Steam passes between a valve chest and both ends of a small cylinder through this piece, which also carries the exhaust away.

Heights are from the cylinder's middle:
- Barrel: 16 mm diameter, with a flat 7 mm from its axis. Two 2 mm holes open in the flat at ±12 mm.
- A platform and a flange on the barrel leave 30 mm of height.
- Valve face: 14 mm from the barrel's axis.
- Valve: 9 mm wide, 10 mm high, with a 6 x 6 mm hollow; it moves ±2 mm. Wanted lap: 0.5 mm.
- Chest: 22 x 30 mm, held by four M3 screws at ±7.5 mm across and ±11.25 mm up, reaching 4.6 mm past the face.
- Exhaust: M5 x 0.5 union, left side.
- Steam at 1.5 bar and 127 °C.

50 a year.

The valve fixes the ports' edges. Its hollow ends at 3 mm and its lap puts the outer edge at 4.5 mm, so each steam port is 1.5 mm high and 5 mm long. A 3 mm exhaust port between them leaves 1.5 mm bridges.

Instead of long cross-drillings, two 2.5 mm channels are milled in the back, from 3 to 13 mm, and the barrel's flat closes them when the block is brazed on. Two lips straddle the barrel and centre the block.

At 29.8 mm high it slips between platform and flange. The plate is 5.5 mm thick, enough for the screws' 4.6 mm. It thickens to 6.95 mm behind the ports, and to 7.5 mm round the exhaust thread, which keeps 1.25 mm of wall front and back.

Brass C360 mills cleanly and takes silver braze. The valve face is lapped afterwards, since brazing heat can move it.

CAD program (CadQuery, mm):

```python
"""Port block. The port face is z = 0. The barrel's flat sets the block's angle and closes its two channels; the saddle's lips centre it."""

import cadquery as cq

SLIP = 0.05  # play of spigots, and of soldered and bonded seats
PITCH = {2: 0.4, 2.5: 0.45, 3: 0.5, 4: 0.7, 5: 0.5, 7: 0.5}
BARREL_FLAT = 7
PASSAGE_D = 2
PASSAGE_AT = 12
CHEST_W = 22
CHEST_SCREWS = [(x, y) for x in (-7.5, 7.5) for y in (-11.25, 11.25)]
PORT_FACE, PORT_PLATE_T, PORT_H = 14, 5.5, 29.8
SADDLE_W, SADDLE_T, SADDLE_SLOT_W, SADDLE_R = 11.5, 7.5, 9.4, 3
PORT_L, PORT_W, PORT_AT, PORT_DEPTH, EXHAUST_W, EXHAUST_DEPTH = 5, 1.5, 3.75, 4, 3, 5.5
CHANNEL_W, CHANNEL_FLOOR = 2.5, 3
OUTLET_THREAD, OUTLET_TAP_L, OUTLET_DRILL_L, OUTLET_BOSS_W = 5, 4.5, 5.5, 8  # exhaust: M5 x 0.5, for the union of a 3 mm steam pipe
HOLLOW_H = 2 * PORT_AT - PORT_W
CHANNEL_END = PASSAGE_AT + PASSAGE_D / 2
SADDLE_FLOOR = PORT_FACE - BARREL_FLAT - SLIP


def cross_hole(part, d, at, along, depth):
    """A hole from a point along a direction, in the part that is being built."""
    return part.cut(cq.Workplane(cq.Plane(origin=at, normal=along)).circle(d / 2).extrude(depth))


outlet = (-CHEST_W / 2, 0, -SADDLE_T / 2)
saddle = (
    cq.Workplane("XY")
    .rect(SADDLE_W, PORT_H)
    .extrude(-SADDLE_T)
    .union(cq.Workplane("XY").center(-CHEST_W / 4, 0).rect(CHEST_W / 2, OUTLET_BOSS_W).extrude(-SADDLE_T))
    .edges("|Z")
    .edges(cq.selectors.BoxSelector((-SADDLE_W / 2 - 1, -OUTLET_BOSS_W, -SADDLE_T), (0, OUTLET_BOSS_W, 0)))
    .fillet(SADDLE_R)
)
saddle_slot = cq.Workplane("XY", origin=(0, 0, -SADDLE_FLOOR)).rect(SADDLE_SLOT_W, PORT_H).extrude(-SADDLE_T)
exhaust = cq.Workplane("XY").slot2D(PORT_L, EXHAUST_W).extrude(-EXHAUST_DEPTH)
ports = cq.Workplane("XY").pushPoints([(0, -PORT_AT), (0, PORT_AT)]).slot2D(PORT_L, PORT_W).extrude(-PORT_DEPTH)
channels = (
    cq.Workplane("XY", origin=(0, 0, -CHANNEL_FLOOR))
    .pushPoints([(0, s * (CHANNEL_END + HOLLOW_H / 2) / 2) for s in (-1, 1)])
    .slot2D(CHANNEL_END - HOLLOW_H / 2, CHANNEL_W, 90)
    .extrude(-SADDLE_T)
)
part = (
    cq.Workplane("XY")
    .rect(CHEST_W, PORT_H)
    .extrude(-PORT_PLATE_T)
    .union(saddle)
    .cut(saddle_slot)
    .cut(exhaust)
    .cut(ports)
    .cut(channels)
)
for d, depth in ((EXHAUST_W, CHEST_W / 2), (OUTLET_THREAD - PITCH[OUTLET_THREAD], OUTLET_DRILL_L), (OUTLET_THREAD, OUTLET_TAP_L)):
    part = cross_hole(part, d, outlet, (1, 0, 0), depth)  # the exhaust leaves on the side away from the supply hose
part = part.cut(cq.Workplane("XY").pushPoints(CHEST_SCREWS).circle(3 / 2).extrude(-SADDLE_T))

result = part
```
